Three flat motor coils sit with their end turns in the groove of an aluminium bar, which takes away their heat. One of these parts above the coils and one below keep them from touching the metal. x is measured from the bar's middle.
- Groove: 86 mm long, 12 mm deep, 6.0 mm high.
- Coils: 5.5 mm thick, 10 mm deep in the groove.
- The lower jaw has six slots, open at the mouth, 3.6 mm wide and 4.8 mm deep with round ends, at x -39.5, -27, -12.5, 0, 14.5 and 27. Wires and 2 mm sensor beads pass through them.
- Moving magnets begin 1.5 mm in front of the mouth.
- 48 V between coils and bar.
- 4.5 W crosses each part, with a drop of 10 °C at most.
- Epoxy is poured round everything afterwards.
- 600 a year.

Insulation wants thickness and heat wants none. The groove leaves (6.0 - 5.5) / 2 = 0.25 mm on each side, and glass-epoxy sheet of that thickness withstands 48 V easily. About 520 mm² of coil lies against it, so the drop is 4.5 W × 0.25 mm / (0.3 W/mK × 520 mm²) = 7 °C.

The weak places are the bar's edges, where a wire could rub through its enamel. The liner therefore stands 0.5 mm out of the groove's mouth, still 1 mm from the magnets. Its six notches are 2.6 mm wide, so it also covers each edge of the 3.6 mm slots by 0.5 mm. The 2 mm beads still pass.

Glass-epoxy bonds well to the resin poured later. The outline is milled from a stack of sheets with a 2 mm cutter, without a punching tool, and the same piece is used above and below. A laser would char the edges, and char conducts.

The part in FreeCAD (millimetres):

```python
"""Groove liner. Insulates the coils from the bar, and stands proud of its edges at the groove's mouth and the lead slots"""

import FreeCAD as App
import Part
from FreeCAD import Vector


def row(count, pitch):
    return [(i - (count - 1) / 2) * pitch for i in range(count)]


LEDGE_Y = 25.5
POLE_PITCH = 20.25
COIL_EYE = (3, 26)
COIL_BUILD = 11
COIL_XS = row(3, POLE_PITCH * 4 / 3)
BAR_L = 86
BAR_GROOVE = -37.5
LINER_T, LINER_PROUD = 0.25, 0.5
LEAD_Y = -28.5
LEAD_SLOT = 3.6
THERMISTOR_XS = [x - COIL_EYE[0] / 2 - COIL_BUILD for x in COIL_XS]  # each bead lies against the corner of its coil


def lead_slots(width=LEAD_SLOT):
    """Cutters for the lead slots, round at the inner end and running out past the groove's mouth."""
    r = width / 2
    slots = []
    for x in COIL_XS + THERMISTOR_XS:
        left, right = Vector(x - r, LEAD_Y, 0), Vector(x + r, LEAD_Y, 0)
        sides = Part.makePolygon([right, Vector(x + r, 0, 0), Vector(x - r, 0, 0), left])
        end = Part.Arc(left, Vector(x, LEAD_Y - r, 0), right).toShape()
        slots.append(Part.Face(Part.Wire(sides.Edges + [end])).extrude(Vector(0, 0, LINER_T)))
    return slots


slots = lead_slots(LEAD_SLOT - 2 * LINER_PROUD)
liner = Part.makeBox(BAR_L, LINER_PROUD - LEDGE_Y - BAR_GROOVE, LINER_T, Vector(-BAR_L / 2, BAR_GROOVE, 0))
liner = liner.cut(slots)

result = liner.removeSplitter()
Part.show(result)
```
